- Closes the underside of a robot's cast iron base and forms the floor on which a loose cable loop lies and twists.
- Datum: centre of the base's foot, in the foot's plane.
- The foot has a recess 344 mm square and 9 mm deep, with 87 mm corner radii. Inside it is an opening about 310 mm square with 70 mm corner radii.
- The recess's floor has eight M5 threads, at (±163.5, ±60) and (±60, ±163.5).
- The wired robot is set down on flat floors, so nothing may reach the foot's plane, screw heads included.
- Load: up to 50 N of cable, near the middle. Sagging must stay under 0.5 mm.
- Dusty indoor air must be kept out. The part comes off only for cable work.
- 300 a year.

The recess's depth sets the stack. An M5 cap head is 5 mm high, so 3 mm sheet brings the heads to 8 of the 9 mm. A 4 mm sheet would put them level with the floor.

At 3 mm, mild steel is stiff enough without ribs: 50 N in the middle of the 310 mm span bends it by about 0.1 mm. It stays flat, so the cable has nothing to snag on, and one laser cut makes it whole, holes included.

The outline is 342 mm square with 86 mm corner radii, which leaves 1 mm of play all round in the recess. It laps the rim by about 16 mm, enough for a bead of liquid gasket and for eight 5.5 mm holes, each with 4.75 mm of steel outside it. Paint keeps off rust.

The model, in CadQuery:

```python
"""Base cover. z = 0 is its upper face, on the recess's floor 9 mm above the foot's plane; z points down."""

import cadquery as cq


def corners(*points):
    return [(a * x, b * y) for x, y in points for a, b in ((1, 1), (-1, 1), (-1, -1), (1, -1))]


CLEAR = {3: 3.4, 4: 4.5, 5: 5.5, 6: 6.6, 8: 9, 10: 11, 12: 13.5, 16: 17.5, 20: 22}
FOOT_COVER = dict(half=171, corner=86, thick=3, screws=corners((163.5, 60), (60, 163.5)))

cover = (
    cq.Workplane("XY")
    .box(2 * FOOT_COVER["half"], 2 * FOOT_COVER["half"], FOOT_COVER["thick"], centered=(True, True, False))
    .edges("|Z")
    .fillet(FOOT_COVER["corner"])
    .faces(">Z")
    .workplane(origin=(0, 0, 0))
    .pushPoints(FOOT_COVER["screws"])
    .hole(CLEAR[5])
)

result = cover
```
